Fitted to a small brushed motor with a smooth 1 mm shaft, 5 mm long, this pinion turns at up to 36,400 rpm and passes a peak of 1.6 mN m. Measured down from the motor's seat face, the motor's own boss takes the first 0.5 mm and the housing floor is at 5.5 mm; the acetal wheel it drives spans 1.7 to 3.7 mm, floats 0.3 mm either way, and has 70 teeth of module 0.3, 20 degrees, shifted by -0.35, on an axis 12 mm away. It must pass a 4.2 mm hole when the motor is fitted, give 7 to 1 and run dry; 400,000 a year.

Seven to one against 70 teeth means 10 teeth. So few would be badly undercut, so the profile is shifted by +0.35, which also thickens their roots. The tips are trimmed slightly to keep a land, and the outside comes to 3.75 mm, which passes the 4.2 mm hole.

PA6 is a different plastic from the acetal wheel, which helps a dry mesh. It is moulded, with teeth and bore in one mould half so that they run true.

The length is 3.5 mm. Mounted 0.9 mm below the motor's seat, it covers the wheel's 2 mm face through all its float.

Only 0.69 mm of plastic lies between bore and tooth root, and a full press fit could split it. The bore is therefore 0.99 mm with three small crush ribs that measure 0.91 mm across. They grip the smooth shaft and spare the hub. A cone at the motor end leads the shaft in.

The part in build123d (millimetres):

```python
"""Pinion. z = 0 is the end away from the motor, 4.4 mm below the motor's seat; z runs up toward the motor."""

import math
from build123d import *

BASE = (Align.CENTER, Align.CENTER, Align.MIN)
MODULE = 0.3
PINION_TEETH = 10
SHIFT = 0.35
BACKLASH = 0.1
DEDENDUM = 1.4
PINION_L = 3.5
PINION_BORE = 0.99
PINION_GRIP = 0.91


def polar(r, angle, x=0):
    return x + r * math.cos(math.radians(angle)), r * math.sin(math.radians(angle))


def bore(d, low, high, mode=Mode.SUBTRACT):
    with Locations((0, 0, low)):
        Cylinder(d / 2, high - low, align=BASE, mode=mode)


def teeth(count, shift):
    """The outline of an involute spur gear, 20 degrees, with a tooth on +x."""
    pressure = math.radians(20)
    pitch = MODULE * count / 2
    base, root, tip = pitch * math.cos(pressure), pitch + MODULE * (shift - DEDENDUM), pitch + MODULE * (shift + 1)
    tip -= 0.1 * MODULE * (shift > 0)  # keeps a land on the pinion's teeth
    involute = lambda a: math.tan(a) - a
    half = (math.pi / 2 + 2 * shift * math.tan(pressure) - BACKLASH / MODULE / 2) / count + involute(pressure)
    flank = [(r, math.degrees(half - involute(math.acos(min(base / r, 1))))) for r in (root, (max(root, base) + tip) / 2, tip)]
    rising, falling = [polar(r, -a) for r, a in flank], [polar(r, a) for r, a in flank[::-1]]
    with BuildLine() as tooth:
        ThreePointArc(*rising)
        Line(rising[-1], falling[0])
        ThreePointArc(*falling)
        Line(falling[-1], polar(root, 360 / count - flank[0][1]))
    return Face(Wire([edge.rotate(Axis.Z, 360 * k / count) for k in range(count) for edge in tooth.edges()]))


with BuildPart() as pinion:
    extrude(teeth(PINION_TEETH, SHIFT), amount=PINION_L)
    bore(PINION_BORE, 0, PINION_L)
    with PolarLocations(PINION_GRIP / 2 + 0.15, 3):  # crush ribs grip the smooth shaft and spare the hub
        bore(0.3, 0, PINION_L - 0.3, Mode.ADD)
    with Locations((0, 0, PINION_L - 0.3)):
        Cone(PINION_BORE / 2, PINION_BORE / 2 + 0.1, 0.3, align=BASE, mode=Mode.SUBTRACT)

result = pinion.part
```
